- Links the site's gas line above a cabinet to a distribution block inside it. One riser carries drive air at up to 7 bar, another nitrogen at 2 bar.
- Datum: top of the block, on the riser's vertical axis.
- Lower fitting: compression type for 1/2 in (12.7 mm) tube, gripping upward from z 10.
- Roof fitting: same tube size, bored right through, at z 371 to 408 on the same axis.
- Site connection: a weld-on face-seal end that points to the rear. It joins the riser 200 mm behind the axis, at z 865.
- Site hangers carry the line beyond.
- Dry, clean gas; indoors.
- 120 a year.

Because the roof fitting is bored through, one tube can slide down through it into the lower fitting. That saves a joint under the roof, where it would be awkward to reach.

The fittings set the outside diameter at 12.7 mm. With a 1.2 mm wall, 7 bar gives 0.7 × 10.3 / (2 × 1.2) = 3 MPa, so pressure is no concern. The material is 316L, which suits clean gas and welds directly to the face-seal end.

There is a single right-angle bend of 38 mm radius, three times the diameter. It leaves 817 mm of straight tube below, all of it free to pass the roof fitting, and 162 mm toward the rear for the weld. Air and nitrogen use the same riser, so the bender is set once for both.

The part in build123d (millimetres):

```python
"""Gas riser. The origin is the tube's lower end, on the riser's axis and 10 above the top of the block; +y is the rear."""

from build123d import *

TUBE = 50
HEAD = 1675
CEILING = HEAD + TUBE
LINE_BEND = 38
HALF_INCH, HALF_INCH_WALL = 12.7, 1.2
GAS_RISER_ROUTE = [(0, 0, CEILING + 40), (0, 0, 2620), (0, 200, 2620)]
CUT = Mode.SUBTRACT


def about(origin, points):
    return [tuple(v - o for v, o in zip(point, origin)) for point in points]


route = GAS_RISER_ROUTE
d = HALF_INCH
wall = HALF_INCH_WALL
radius = LINE_BEND

points = about(route[0], route)
with BuildPart() as piece:
    with BuildLine() as path:
        FilletPolyline(*points, radius=radius)
    with BuildSketch(Plane((0, 0, 0), z_dir=points[1])):
        Circle(d / 2)
        if wall:
            Circle(d / 2 - wall, mode=CUT)
    sweep(path=path.line)

result = piece.part
```
